Each driven wheel of our robotic mower is held by one central nut. Please cover it.

Heights are from the wheel's outer face. A plastic collar surrounds the nut: bore 30 mm, top edge at 12 mm, outside 34 mm. Inside it are four catches, 90° apart and 6 mm wide. They stand 0.7 mm inward, and their flat undersides are at 7 mm. A washer 24 mm across lies in the collar up to 4 mm, and the wheel stud ends at 14 mm.

The cap is the widest point of the mower, so stay within 18 mm. It must go on by hand, without tools, and hold when hedges brush past it. Sun, rain, frost. 40,000 a year.

A cap that snaps in by hand needs a plastic that bends without cracking, frost included. PP does this at little cost, and it is injection moulded in one shot. It must be an impact copolymer, as plain PP turns brittle near 0 °C, and UV-stabilised, or the sun cracks it.

The skirt goes down to 4.5 mm, just above the washer, and is about 1 mm thick. Its end is a cone that leads it past the catches. Behind the cone a bead of 14.6 mm radius passes catches that stand at 14.3 mm. Twelve slots 1 mm wide run from the skirt's end up to the brim, so its tongues bend inward by 0.3 mm and nothing has to bulge. The bead's upper side is square and sits 0.25 mm below the catches, so it snaps home despite tolerances and does not ride out by itself.

A closed skirt 1.4 mm thick, with a bead of 14.85 mm radius, would not go on by hand. It would have to give 0.55 mm at four places and bulge by at least 0.5 mm between them, where the collar leaves it only 0.15 mm. Even with room to bulge, and with the catches taken as mere points, such a ring 5.5 mm long (E = 1200 MPa) presses on each catch with 55 N, which on its cone, with friction of 0.3, takes a push of 4 x 55 x 0.85 = 190 N; the catches' width more than doubles this, and jammed in the collar it takes far more. The tongues need much less. Each is 6.4 mm wide, bends over about 4 mm and gives the 0.3 mm at about 10 N. A catch meets two of them at most, and the cone to the lower bead is gentler, so the push is at most 8 x 10 x 0.85 = about 70 N, which the palm of a hand can give.

Higher up the skirt widens again to 14.85 mm and centres the cap in the collar. A brim rests on the collar's edge at 12 mm.

The roof is 1.5 mm thick and ends at 16 mm. That clears the stud by 0.5 mm and adds as little width as possible.

The part in CadQuery (millimetres):

```python
"""Hub cap. Its bead snaps under the four catches in the collar round the wheel nut."""

import cadquery as cq

COLLAR_R = 15
COLLAR_H = 12
HUB_CAP_H = 16
BARB, BARB_Z, BARB_ROOM = 0.7, 7, 0.25  # the collar's catches: how far they stand inward, the height of their undersides, and the bead's gap below them
SLOTS, SLOT_W = 12, 1  # they part the skirt into tongues, which bend inward past the catches


def hub_cap_inside():
    return [(COLLAR_R - 1.7, 4.5), (COLLAR_R - 1.9, COLLAR_H + 0.4), (COLLAR_R - 4, HUB_CAP_H - 1.5), (0, HUB_CAP_H - 1.5)]


bead, neck, band = COLLAR_R - 0.4, COLLAR_R - BARB - 0.1, COLLAR_R - 0.15  # the band centres the cap in the collar
cap = (
    cq.Workplane("XZ")
    .polyline([(neck, 4.5), (bead, BARB_Z - 1), (bead, BARB_Z - BARB_ROOM), (neck, BARB_Z - BARB_ROOM), (neck, BARB_Z + 2), (band, BARB_Z + 3.2), (band, COLLAR_H), (COLLAR_R + 0.8, COLLAR_H),
               (COLLAR_R + 0.6, COLLAR_H + 1.2), (COLLAR_R - 3, HUB_CAP_H), (0, HUB_CAP_H), *hub_cap_inside()[::-1]])
    .close()
    .revolve(360, (0, 0, 0), (0, 1, 0))
)
# from the skirt's end up to the brim
slots = cq.Workplane("XY").polarArray(COLLAR_R - 1, 0, 360, SLOTS).rect(4, SLOT_W).extrude(COLLAR_H)

result = cap.cut(slots)
```
